- Turns the code disc of a servo motor's encoder, driven by a coupling below it.
- Heights are from the shaft's lower end.
- Coupling: a slot 4 deep whose mouth is at 3.5. It has lands 4 from the axis on one side, and a spring that needs a flank 2 from the axis on the other. One position only: its disc, 27.3 across, sits in a bore of 28 and can't shift far enough to take a tang turned half round.
- Housing: a lip with a 13.5 hole, from 8.5 to 10.
- Two bearings 8 x 16 x 5, at 10 to 15 and 15.9 to 20.9, inner rings 10.6 across outside. They are preloaded with 20 N, and a press fit would take up their clearance.
- Disc hub, bore 8, from 20.9 to 24.9.
- A magnet 6 x 2, magnetised across, sits in the upper end; sensors above it read its field.
- 45 N mm, 5,000 rpm, about 100 °C.
- 10,000 a year.

A magnetic steel would draw off the field of the magnet let into its end. Stainless 303 hardly does, and it cuts freely, so the shaft is turned from bar and only its tang is milled.

The journal is 7.98, which leaves 0.02 for retaining compound. The bearings are bonded while preloaded, so the 20 N stays and no press fit takes up their clearance. One diameter runs from 10 to the top at 25.4 and takes both bearings and the hub.

Below it a collar of 10 carries the first inner ring. It stays under the ring's 10.6 and passes the housing's lip freely. From 6 down the shaft widens to 18, which gives the tang enough length to bear on lands well apart.

The tang is 4 high with flanks 4 and 2 from the axis, so it enters the slot one way round only. A lead-in on both flanks lifts the spring as it enters. The pocket for the magnet is 6.1 across and 2 deep, so the magnet ends flush.

CAD program (FreeCAD, mm):

```python
"""Encoder shaft."""

import math
import FreeCAD as App
import Part
from FreeCAD import Vector

DRAFT = 1.5
BOND_PLAY = 0.02  # for retaining compound
SMALL_BEARING, SMALL_BEARING_AT = (8, 16, 5, 10.6), 164  # 688
SMALL_WAVE = (15.6, 12.8, 0.2, 0.9)
TAIL_D, TANG_AT, TANG_H, TANG_LEAD_IN, TANG_LEAD_ANGLE = 18, 149, 4, 0.8, 30
LAND_FLANK, LEAF_FLANK = -4, 2  # the tang lies off the axis, so that it enters the coupling in one position only
COUPLING_PLAY = 0.5
COUPLING_AT, COUPLING_L = TANG_AT + COUPLING_PLAY, 2 * TANG_H
ENCODER_SHAFT_AT = COUPLING_AT + COUPLING_L + COUPLING_PLAY - TANG_H
ENCODER_COLLAR_D, ENCODER_COLLAR_L = 10, 4
ENCODER_JOURNAL = SMALL_BEARING[0] - BOND_PLAY
HUB_AT = SMALL_BEARING_AT + 2 * SMALL_BEARING[2] + SMALL_WAVE[3]
DISC_HUB_L = 4
COUNTER_MAGNET_D, COUNTER_MAGNET_T = 6, 2


def slope(height, angle=DRAFT):
    return height * math.tan(math.radians(angle))


def section(*points):
    """Half of a round shape's section, as (radius, z)."""
    corners = [Vector(r, 0, z) for r, z in points]
    return Part.Face(Part.makePolygon(corners + corners[:1]))


def tang_cut():
    """What the mill takes off a shaft's end, which points up, to leave a tang along X with a lead-in on both flanks."""
    flat = TANG_H - slope(TANG_LEAD_IN, 90 - TANG_LEAD_ANGLE)
    points = [(LAND_FLANK, 0), (LEAF_FLANK, 0), (LEAF_FLANK, flat), (LEAF_FLANK - TANG_LEAD_IN, TANG_H), (LAND_FLANK + TANG_LEAD_IN, TANG_H),
              (LAND_FLANK, flat)]
    corners = [Vector(-TAIL_D, y, z) for y, z in points]
    tang = Part.Face(Part.makePolygon(corners + corners[:1])).extrude(Vector(2 * TAIL_D, 0, 0))
    block = Part.makeBox(2 * TAIL_D, 2 * TAIL_D, TANG_H, Vector(-TAIL_D, -TAIL_D, 0))
    return block.cut(tang)


def encoder_shaft_outline():
    head, collar, journal = TAIL_D / 2, ENCODER_COLLAR_D / 2, ENCODER_JOURNAL / 2
    shoulder, top = SMALL_BEARING_AT - ENCODER_SHAFT_AT, HUB_AT + DISC_HUB_L + 0.5 - ENCODER_SHAFT_AT
    return [(head - 0.3, 0), (head, 0.3), (head, shoulder - ENCODER_COLLAR_L), (collar, shoulder - ENCODER_COLLAR_L), (collar, shoulder),
            (journal, shoulder), (journal, top - 0.3), (journal - 0.3, top)]


top = encoder_shaft_outline()[-1][1]
shaft = section((0, 0), *encoder_shaft_outline(), (0, top)).revolve(Vector(0, 0, 0), Vector(0, 0, 1), 360)
shaft = shaft.cut(Part.makeCylinder((COUNTER_MAGNET_D + 0.1) / 2, COUNTER_MAGNET_T, Vector(0, 0, top - COUNTER_MAGNET_T)))
tang_place = App.Placement(Vector(0, 0, TANG_H), App.Rotation(Vector(1, 1, 0), 180))
shaft = shaft.cut(tang_cut().transformed(tang_place.toMatrix()))

result = shaft.removeSplitter()
Part.show(result)
```
